Pressing a button with a thumb unlocks a hinge in a robot's mast. This part is the button's visible face and passes the push inwards. Datum: the outer face of the hinge pivot's head.

- The head is 2.5 mm thick and stays still. It has three 3.4 mm holes, evenly spaced on a 6.7 mm radius.
- Behind it a push ring slides on the pivot. Its three sockets, in line with those holes, are 3.5 mm wide, with floors 3.9 mm below the datum at rest.
- Travel is 3.5 mm and should end on the pivot's head. A spring behind the ring returns it with up to 10 N.
- The face sits in a round recess, 24.5 mm across, whose rim is 3.8 mm above the datum. At rest it should stand proud, so that a thumb finds it.
- Thumb force up to 100 N.
- It must not fall out. Silver, like the mast.
- 100 a year.

The push has to pass a fixed head, so the cap is a disc on three legs. Both are sintered in one piece of nylon, then smoothed and painted.

The legs are 7.4 mm long. Standing on floors 3.9 mm deep, they hold the disc 3.5 mm above the pivot's head, which is exactly the travel, so the head is the stop. They are 3 mm thick: 0.4 mm of play in the head guides them, and 0.5 mm in the sockets takes up errors in their spacing. Filled epoxy in the sockets keeps the cap captive. The floors carry the push, not the glue. A 100 N thumb gives 100 / 21.2 = 4.7 MPa in the legs.

The disc is 23.5 mm across, 0.5 mm clear all round, and 2.2 mm thick. At rest it stands 1.9 mm above the rim. Its outer edge is rounded to 1.5 mm for the thumb.

CAD program (FreeCAD, mm):

```python
"""Middle cap. z = 0 is the disc's underside, at rest 3.5 mm above the brief's datum; z points out, to the thumb."""

import math

import FreeCAD as App
import Part
from FreeCAD import Vector

TONGUE = 9
WASHER_T = 0.5
CHEEK = TONGUE + WASHER_T
RING_T = 3
PUSH_T = 2.2
LEG_D = 3
LEG_R = 6.7
LEG_SEAT_DEEP = 1.4
COLLAR = (24, 2.5)
LOCK_TRAVEL = CHEEK + RING_T - TONGUE
COLLAR_SEAT = CHEEK + RING_T + PUSH_T
CAP_SEAT = COLLAR_SEAT + COLLAR[1] + LOCK_TRAVEL
MIDDLE_CAP_D = 23.5
CAP_T = 2.2


def rod(d, z0, z1, x=0, y=0):
    """A round boss or hole between two heights, at x, y."""
    return Part.makeCylinder(d / 2, abs(z1 - z0), Vector(x, y, min(z0, z1)))


def rims(part, *circles):
    """The round edges about z with these (diameter, height)."""
    return [e for e in part.Edges if isinstance(e.Curve, Part.Circle) for d, z in circles
            if abs(2 * e.Curve.Radius - d) < 0.001 and (e.Curve.Center - Vector(0, 0, z)).Length < 0.001]


d = MIDDLE_CAP_D

long = CAP_SEAT - COLLAR_SEAT + LEG_SEAT_DEEP
cap = rod(d, 0, CAP_T)
cap = cap.makeFillet(1.5, rims(cap, (d, CAP_T)))
legs = []
for angle in (-90, 30, 150):
    a = math.radians(angle)
    legs.append(rod(LEG_D, -long, 0, LEG_R * math.cos(a), LEG_R * math.sin(a)))
cap = cap.multiFuse(legs).removeSplitter()

result = cap
Part.show(result)
```
